At the front of a small air cylinder, one part guides the rod and closes the bore. Depths run from the body's front face, which only the rod may pass.
- Rod: 9.96 mm, up to 500 mm/s, a few newtons sideways. Sealed by a U-cup, 10 x 14 x 2.8 mm.
- Body: 22 mm seat, smooth from 3.3 mm to a step at 7.5 mm, then a 20 mm bore. Sealed by a 20 x 1 mm O-ring.
- Retaining ring: lies from 1.5 to 2.5 mm and holds this part in. Its lugs reach inward to a 16 mm circle, and it needs a little slack to spring into its groove.
- A 1.5 mm air drilling enters the bore at 10.5 mm and must stay open.
- Piston: its flat 19.9 mm face stops here at 11.2 mm. Air must still reach it.
- Force: 471 N forward at proof pressure; estimated blow 2.9 kN.
- Yearly need: 50,000.

Everything here is round, so I turn it from aluminium 6061-T6. Guide, outside and both seal grooves come from one chucking, which keeps them concentric. Anodising gives the rod a hard surface to slide on, and with so little side load no bush is needed.

The 10 mm guide leaves 0.04 mm of play. The part is 10.7 mm long, including a 13 mm land that reaches forward inside the ring's lugs and lengthens the guide.

The U-cup's groove lies inside the O-ring's groove, with 3.2 mm of metal between them, so the flange is only 4.85 mm thick. It ends 0.15 mm short of the step, which gives the ring its slack. The O-ring's groove is 20.4 mm across and squeezes the cord 20 percent.

Behind the flange an 18 mm nose leaves 1 mm round it for air. The piston meets a 14 mm land, 0.5 mm high. Its 66 mm² of contact sees 44 MPa in the blow.

The part in build123d (millimetres):

```python
"""Collar. Its front is at z = 0, 0.5 mm behind the body's front face, and its rear lies toward -z."""

from math import radians, tan
from build123d import *

EDGE = 0.3  # lead-in chamfers
ROOT_R = 0.4  # at turned shoulders
SEAL_LEAD = 20  # degrees, lead at the flange's rear edge
SEAT_D = 22
SEAT_DEPTH = 7.5
RING_AT, RING_T = 1.5, 1
LAND_AT, LAND_D, LAND_TAPER = 0.5, 13, 10
LAND_EDGE = 0.2
LAND_H = RING_AT + RING_T - LAND_AT
GUIDE_D = 10
COLLAR_D, COLLAR_LEAD = SEAT_D - 0.08, 0.5  # a slip fit after both are anodised
COLLAR_FLOAT = 0.15  # lets the ring seat; air holds the collar forward against it
FLANGE_END = SEAT_DEPTH - COLLAR_FLOAT - LAND_AT
COLLAR_L, NOSE_D = 10.7, 18  # the nose leaves the front port open
STOP_D, STOP_H = 14, 0.5  # stop land that the piston's flat face meets, with an air relief round it
GASKET_GROOVE_D, GASKET_GROOVE_W, GASKET_GROOVE_AT = 20.4, 1.3, 4
CUP_GROOVE_D, CUP_GROOVE_W, CUP_GROOVE_AT = 14, 3.2, 3.2
HANGING = (Align.CENTER, Align.CENTER, Align.MAX)
STANDING = (Align.CENTER, Align.CENTER, Align.MIN)


def rise(length, angle):
    return length * tan(radians(angle))


def band(inner_d, outer_d, depth, width):
    """Half section of a ring or groove that starts at depth."""
    with BuildSketch(Plane.XZ) as section:
        with Locations((inner_d / 2, -depth)):
            Rectangle((outer_d - inner_d) / 2, width, align=(Align.MIN, Align.MAX))
    return section.sketch


def rims(part, *places):
    """The circular edges about z at each (diameter, depth)."""
    circles = part.edges().filter_by(GeomType.CIRCLE)
    return [e for e in circles for d, depth in places
            if abs(e.radius - d / 2) < 1e-3 and (e.arc_center - Vector(0, 0, -depth)).length < 1e-3]


land_root_d = LAND_D + 2 * rise(LAND_H, LAND_TAPER)
nose_end = COLLAR_L - STOP_H
with BuildPart() as collar:
    Cone(land_root_d / 2, LAND_D / 2, LAND_H, align=HANGING)
    with Locations((0, 0, -LAND_H)):
        Cylinder(COLLAR_D / 2, FLANGE_END - COLLAR_LEAD - LAND_H, align=HANGING)
        Cylinder(NOSE_D / 2, nose_end - LAND_H, align=HANGING)
        Cylinder(STOP_D / 2, COLLAR_L - LAND_H, align=HANGING)
    with Locations((0, 0, -FLANGE_END)):
        Cone(COLLAR_D / 2 - rise(COLLAR_LEAD, SEAL_LEAD), COLLAR_D / 2, COLLAR_LEAD, align=STANDING)
    Hole(GUIDE_D / 2)
    revolve(band(GUIDE_D, CUP_GROOVE_D, CUP_GROOVE_AT, CUP_GROOVE_W), Axis.Z, mode=Mode.SUBTRACT)
    revolve(band(GASKET_GROOVE_D, SEAT_D, GASKET_GROOVE_AT, GASKET_GROOVE_W), Axis.Z, mode=Mode.SUBTRACT)
    fillet(rims(collar, (land_root_d, LAND_H), (NOSE_D, FLANGE_END), (STOP_D, nose_end)), ROOT_R)
    chamfer(rims(collar, (GUIDE_D, 0), (GUIDE_D, COLLAR_L), (COLLAR_D, LAND_H), (NOSE_D, nose_end)), EDGE)
    chamfer(rims(collar, (LAND_D, 0)), LAND_EDGE)

result = collar.part
```
